Body and cylinder of a hand-held pipette filler; 100,000 a year. Datum: neck end, y = 0, on the axis; wheel side is −x.
- Piston: two rubber lips, 15 mm outside and 10.25 mm inside when free, stretched onto a 10.5 mm core; their free thickness is to be squeezed 10 to 20%. They sweep y 25 to 104.6 and enter from the top. The plunger's disc lands at y 132.5.
- Thumbwheel: 19 mm across, 7.8 mm wide, axis x −10.7, y 116; it reaches in to x −1.2.
- Lever: 7.5 mm wide, pivot x −14.2, y 43.5, thumb end near y 90, tilted 3°, swings 5.5°.
- Both pivot pins: 3 mm shank, 2.3 mm tip.
- Valve seat: x −12.3, y 24. Spring (3.4 mm inside) seats at x −9.6, y 73.8.
- Rubber chuck: 15.3 mm ring on the neck's end, 12.8 mm ribbed tail inside.
- Nut: round thread 17 × 2; must stop at y 14.6.
- Steam at 121 °C, ethanol.

Steam, ethanol and the volume point to injection-moulded polypropylene. The bore sets the mould: one long core, drawn from the mouth, with a taper from 14.4 to 14.6 mm. That costs the lips some squeeze, 18% falling to 14%, which is within the limits.

The wheel needs a window, and its edges could cut the lips on their way in. From there to the mouth I open the bore to 15.2 mm, with a sloped lead-in below. The relief is offset toward the wheel, so the back wall still supports the plunger.

Two ears carry the wheel and two walls the lever, all drafted 1° outward. Their stepped holes have a cone that guides the pin's tip and stops its shank. The vent is a 1.2 mm hole in a nipple set square to the tilted lever. A peg grips the spring, and a cross rib ends the lever's swing.

A 19 mm flange stops the nut. A sleeve in the mould forms the neck's end face without a seam.

CAD program (build123d, mm):

```python
"""Barrel."""

from build123d import *

draft_deg = 1
barrel_d, barrel_len = 18, 132.5
bead_d, bead_len = 19.4, 4
bore_foot = 14.4
bore_top = 14.6
bore_end = 104.5
relief_d, relief_x, relief_from, mouth_bore = 15.2, -0.25, 106, 16.4  # the seal passes the window unsqueezed
neck_d = 17
neck_len = 14.6
neck_bore = 12.4
flange_d, flange_t = 19, 0.9  # stops the collar before it crushes the chuck's ring
root_x = -5  # ears and lever walls start inside the tube
ear_r, ear_root, ear_gap, ear_width = 4.2, 10.5, 8.1, 12.4
wall_from, wall_to, wall_high, wall_low, wall_r = 39.5, 93, 17.3, 15.4, 3.5
wall_gap, wall_width, wall_blend, edge_break = 7.7, 11.3, 2, 0.3
end_wall, window_len = 1.5, 19.4
nipple_d = 5.4
vent_y, vent_d, seat_d = 24, 1.2, 3
pin_d, pin_tip = 2.3, 8.2
shank_d = 3
shank_end = 3.6
step_len = 0.6
wall_play = 0.1
wheel_x = -10.7
wheel_y = 116
pivot_x, pivot_y, lever_tilt, lever_swing = -14.2, 43.5, 3, 5.5
valve_arm = 19.5
cap_t = 1.5
channel_h = 3.3
cap_squeeze = 0.6
spring_arm, stop_arm, stop_t, peg_d, peg_len = 30, 43, 1.2, 3, 2.2
spring_d = 4.4
spring_wire = 0.5
spring_fitted = 9.5
spring_seat = channel_h - spring_fitted
peg_grip = spring_d - 2 * spring_wire + 0.1


def lever_plane(pressed=0):
    """The lever's underside, on the barrel."""
    return Plane(Pos(pivot_x, pivot_y) * Rot(0, 0, lever_tilt - pressed) * Rot(0, -90, 0))


def side_block(outline, width):
    """A block of that outline on the barrel's side, which narrows outward by the draft, with its edges broken."""
    with BuildPart() as block:
        with BuildSketch(Plane.YZ.offset(root_x)):
            Rectangle(3 * barrel_len, width)
        extrude(amount=-barrel_d, taper=draft_deg)
        extrude(outline, amount=width, both=True, mode=Mode.INTERSECT)
        sides = block.faces().sort_by(Axis.Z)
        chamfer([edge for edge in sides[0].edges() + sides[-1].edges() if edge.center().X < root_x - 0.1], edge_break)
    return block.part


def barrel_bore():
    """The chuck's seat, then the cylinder, which widens a little so that its core leaves"""
    with BuildPart() as bore:
        with BuildSketch():
            Polygon((0, 0), (neck_bore / 2, 0), (neck_bore / 2 + 0.15, neck_len), (bore_foot / 2, neck_len + 4), (bore_top / 2, bore_end),
                    (bore_top / 2, barrel_len - bead_len), (mouth_bore / 2, barrel_len), (0, barrel_len), align=None)
        revolve(axis=Axis.Y)
        # Relief with a lead-in below the window; it lies toward the wheel, so that the back wall still carries the rack
        with BuildSketch(Plane.XY.shift_origin((relief_x, 0, 0))):
            Polygon((0, bore_end), (bore_top / 2 + relief_x - 0.02, bore_end), (relief_d / 2, relief_from), (relief_d / 2 + 0.05, barrel_len), (0, barrel_len), align=None)
        revolve(axis=Axis((relief_x, 0, 0), (0, 1, 0)))
    return bore.part


def pin_seat():
    """The stepped hole through both walls; its cone guides the pin's tip and stops its shank"""
    wide, narrow, step = (shank_d + wall_play) / 2, (pin_d + wall_play) / 2, shank_end + 2 * wall_play
    with BuildPart() as seat:
        with BuildSketch(Plane.XZ):
            Polygon((0, -pin_tip), (wide, -pin_tip), (wide, step), (narrow, step + step_len), (narrow, pin_tip), (0, pin_tip), align=None)
        revolve(axis=Axis.Z)
    return seat.part


r = barrel_d / 2
with BuildSketch() as wall:
    Polygon((root_x, wall_from), (root_x, wall_to + 0.2), (-wall_low, wall_to), (-wall_high, wall_from + 0.3), align=None)
    fillet(wall.vertices().sort_by(Axis.X)[0], wall_r)
with BuildSketch() as ear:
    with BuildLine():
        Line((root_x, wheel_y - ear_root / 2), (root_x, wheel_y + ear_root / 2))
        CenterArc((wheel_x, wheel_y), ear_r, 90, 180)
    make_hull()
with BuildPart() as barrel:
    # Lever walls, closed at the upper end
    add(side_block(wall.sketch, wall_width))
    with BuildSketch(Plane.YZ.offset(root_x)):
        Rectangle(2 * (wall_to - end_wall), wall_gap)
    extrude(amount=-barrel_d, taper=-draft_deg, mode=Mode.SUBTRACT)
    # Tube with neck, flange and bead
    with BuildSketch() as tube:
        Polygon((0, 0), (neck_d / 2 - 0.6, 0), (neck_d / 2, 0.6), (neck_d / 2, neck_len), (flange_d / 2, neck_len), (flange_d / 2, neck_len + flange_t),
                (r, neck_len + flange_t + 0.3), (r, barrel_len - bead_len - 0.7), (bead_d / 2, barrel_len - bead_len), (bead_d / 2, barrel_len), (0, barrel_len), align=None)
        fillet(tube.vertices().filter_by_position(Axis.X, r + 0.1, barrel_d).filter_by_position(Axis.Y, wheel_y, barrel_len), 0.6)
    revolve(axis=Axis.Y)
    # The walls blend into the tube
    roots = [barrel.edges().sort_by_distance((-r, (wall_from + wall_to) / 2, side * r))[0] for side in (1, -1)]
    fillet(roots, wall_blend)
    # Ears
    add(side_block(ear.sketch, ear_width))
    # The wheel's window between them
    with BuildSketch(Plane.YZ.offset(root_x)):
        with Locations((wheel_y, 0)):
            Rectangle(window_len, ear_gap)
    extrude(amount=-barrel_d, taper=-draft_deg, mode=Mode.SUBTRACT)
    # Vent nipple, square to the valve cap
    with Locations(lever_plane() * Pos(0, -valve_arm, cap_squeeze - cap_t)):
        Cone(nipple_d / 2, seat_d / 2 + 0.4, 5, align=(Align.CENTER, Align.CENTER, Align.MAX))
    chamfer(barrel.edges().filter_by(GeomType.CIRCLE).sort_by_distance((pivot_x, vent_y, 0))[0], 0.4)
    # Spring seat with a peg that grips the end coil, and the rib that stops the lever
    with Locations(lever_plane() * Pos(0, spring_arm, spring_seat)):
        Cone(spring_d / 2 + 0.5, spring_d / 2 + 0.2, 2, align=(Align.CENTER, Align.CENTER, Align.MAX))
        Cone(peg_grip / 2, peg_d / 2 - 0.1, peg_len, align=(Align.CENTER, Align.CENTER, Align.MIN))
    with BuildSketch(lever_plane(lever_swing)):
        with Locations((0, stop_arm)):
            Rectangle(wall_gap + 0.6, stop_t)
    extrude(amount=-5, taper=-4)
    # Bore, vent and pin holes
    add(barrel_bore(), mode=Mode.SUBTRACT)
    with BuildSketch(Plane.YZ):
        with Locations((vent_y, 0)):
            Circle(vent_d / 2)
    extrude(amount=pivot_x, mode=Mode.SUBTRACT)
    with Locations((wheel_x, wheel_y), (pivot_x, pivot_y)):
        add(pin_seat(), mode=Mode.SUBTRACT)

result = barrel.part
```
